- The hanging end of an arm that carries a machine's control console. It leads from a level arm down to a bought swivel coupling.
- Datum: the coupling's upper face, z = 0, on the swivel's axis.
- Arm: 70 x 70 x 4 mm steel tube, its centreline at z = 384, ending at this part.
- Coupling: a square spigot, 61.4 mm across and 50 mm long, points up. Two M8 threads on each of its two sides that run along the arm, 20 mm to each side of the axis, at z = 25.
- Three cables, up to 7 mm thick, come through the arm and go down through the coupling's middle.
- Load: a 35 kg console, and an operator who pulls it sideways with 300 N, 238 mm below the datum.
- Spray. 60 a year.

The arm's own tube is the natural choice here. Inside, 70 x 70 x 4 measures 62 mm nominally, which leaves the coupling's 61.4 mm spigot 0.3 mm each side. The raw tube does not assure that: with its outside 0.7 mm under size and its walls 0.4 mm over, the bore is only 60.5 mm, and the weld seam stands up inside. So the lowest 55 mm of the bore is ground, seam and all, until a gauge of the spigot's shape, 61.8 mm across, goes in. The cables stay inside all the way.

The top is sawn at 45° through the point where the two centrelines meet. With the same cut on the arm, the corner closes without a cap and both walls meet all round for the weld.

Strength is no issue: 300 N at 622 mm below the corner is 187 N m, on a section modulus of 20,600 mm³, or 9.1 MPa.

Four 9 mm holes, two in each side wall, are drilled 25 mm above the lower end for the coupling's M8 screws. The tube is painted after welding.

The model, in CadQuery:

```python
"""Arm drop. The origin is where its centreline meets the arm's, 384 mm above the coupling's upper face; the arm lies toward +x."""

import cadquery as cq

CLEARANCE = {3: 3.4, 4: 4.5, 5: 5.5, 6: 6.6, 8: 9, 10: 11, 12: 13.5, 16: 17.5}
CONSOLE_AT = (2180, -1930, 1575)
ARM_TUBE = (70, 70, 4)
ARM_Z = 1985
PIVOT = [(100, 12.1, 26)]
PIVOT_SPIGOT = 50
PIVOT_BOLTS = [(x, PIVOT[0][2] + PIVOT_SPIGOT / 2) for x in (-20, 20)]  # x and z, above the console


def box_tube(z, size, length):
    w, h, wall = size
    r = 2 * wall
    plan = cq.Workplane("XY", origin=(0, 0, z))
    outside = plan.rect(w, h).extrude(length).edges("|Z").fillet(r)
    inside = plan.rect(w - 2 * wall, h - 2 * wall).extrude(length).edges("|Z").fillet(r - wall)
    return outside.cut(inside)


def arm_leg(length):
    w = ARM_TUBE[0]
    mitre = (
        cq.Workplane("XZ")
        .polyline([(-2 * w, 2 * w), (2 * w, -2 * w), (2 * w, 2 * w)])
        .close()
        .extrude(w, both=True)
    )
    return box_tube(-length, ARM_TUBE, length + w).cut(mitre)


# Clearance holes, through both walls
holes = (
    cq.Workplane("XZ", origin=(0, 0, CONSOLE_AT[2] - ARM_Z))
    .pushPoints(PIVOT_BOLTS)
    .circle(CLEARANCE[8] / 2)
    .extrude(ARM_TUBE[1], both=True)
)

result = arm_leg(ARM_Z - CONSOLE_AT[2] - PIVOT[0][2]).cut(holes)
```
